The front of a robot's stand carries a 15 kg valve panel whose centre hangs 150 mm out, and this part gives the panel's bracket something to screw into. It sits on the flat face of a 230 mm wide steel tube with a 6 mm wall that stays undrilled; from its middle, two M8 screws enter at 48 mm left and right on a level line. Two are used on each stand, 250 mm apart in height, so 600 are needed a year, and they are powder coated with the stand for indoor use.

Panel and lever ask little: 15 × 9.81 × 0.15 / 0.25 = 88 N of pull at the upper pair of screws. What the tube lacks is thread, since its 6 mm wall would give an M8 fewer than five turns. A 10 mm plate gives eight and leaves the tube closed.

The plate is 160 × 56 mm, so at least 28 mm of steel remains between each thread's centre and the edge, and the weld's heat stays away from it. S235 welds to the tube, and a laser cuts the outline with 3 mm corners and the holes for tapping. The threads run right through, but the tube wall closes them behind, so screws may enter by 10 mm at most. They are masked during coating, as 80 µm of powder would jam them.

The part in build123d (millimetres):

```python
"""Pad."""

import math
from collections import namedtuple
from build123d import *

PITCH = {3: 0.5, 4: 0.7, 5: 0.8, 6: 1, 8: 1.25, 12: 1.75}
CENTRE = [(0, 0)]


def way(side):
    """The unit vector of "+X", "-Y" and so on."""
    return Vector(*[float(side[0] + "1") * (axis == side[1]) for axis in "XYZ"])


def point(axis, level, across):
    """A point at that level on an axis; across are the other two coordinates, in the order x, y, z."""
    return Vector(*across[:"XYZ".index(axis)], level, *across["XYZ".index(axis):])


def stand(side, level, across=(0, 0), turn=0):
    """The place of a piece whose own Z points to that side."""
    x_dir = way("+Y" if side[1] == "X" else "+X")
    return Plane(point(side[1], level, across), x_dir, way(side)).location * Rot(0, 0, turn)


def corners(u, v, centre=(0, 0)):
    return [(centre[0] + i * u, centre[1] + j * v) for i, j in ((1, 1), (-1, 1), (-1, -1), (1, -1))]


class Holes(namedtuple("Holes", "kind side level points d depth through bore sink pitch", defaults=(False, 0, 0, 0))):
    """Like holes that enter a face at that level, from that side."""

    @property
    def floor(self):
        return self.level - self.depth * float(self.side[0] + "1")

    def at(self, lift=0):
        return [stand(self.side, self.level, p) * Pos(0, 0, lift) for p in self.points]


def tapped(side, level, points, m, depth, through=False, pitch=0):
    return Holes("tap", side, level, points, m, depth, through, pitch=pitch or PITCH[m])


PAD = (160, 56, 10)
PAD_THREADS = tapped("+Z", PAD[2], [(-48, 0), (48, 0)], 8, PAD[2], True)


def barrel(axis, start, end, d, points=CENTRE, mode=Mode.ADD, draft=0):
    """Round bosses or holes; with draft they are d across at start and narrow toward end."""
    side, length = ("+" if end > start else "-") + axis, abs(end - start)
    tip = d / 2 - length * math.tan(math.radians(draft))
    shape = Solid.make_cone(d / 2, tip, length) if draft else Solid.make_cylinder(d / 2, length)
    add([stand(side, start, p) * shape for p in points], mode=mode)


def prism(axis, start, end, outline, mode=Mode.ADD, draft=0, edge=0):
    """An outline, drawn in the two coordinates across an axis, extruded along it; edge rounds the far end."""
    with BuildPart() as straight:
        extrude(outline, abs(end - start), dir=(0, 0, 1), taper=draft)
        if edge:
            fillet(straight.edges().group_by(Axis.Z)[-1], edge)
    solid = straight.part if (end > start) != (axis == "Y") else straight.part.mirror(Plane.XY)
    add(stand("-Y" if axis == "Y" else "+" + axis, start) * solid, mode=mode)


def shape(points, radius=0):
    with BuildSketch() as sketch:
        Polygon(*points, align=None)
        if radius:
            fillet(sketch.vertices(), radius)
    return sketch.sketch


def oblong(width, height, radius=0, centre=(0, 0)):
    return shape(corners(width / 2, height / 2, centre), radius)


def make_plate(outline, thickness, *holes, windows=()):
    with BuildPart() as plate:
        extrude(outline, thickness, dir=(0, 0, 1))
        for window in windows:
            prism("Z", 0, thickness, window, Mode.SUBTRACT)
        for pattern in holes:
            barrel("Z", 0, thickness, pattern.d, pattern.points, Mode.SUBTRACT)
    return plate.part


result = make_plate(oblong(*PAD[:2], 3), PAD[2], PAD_THREADS)
```
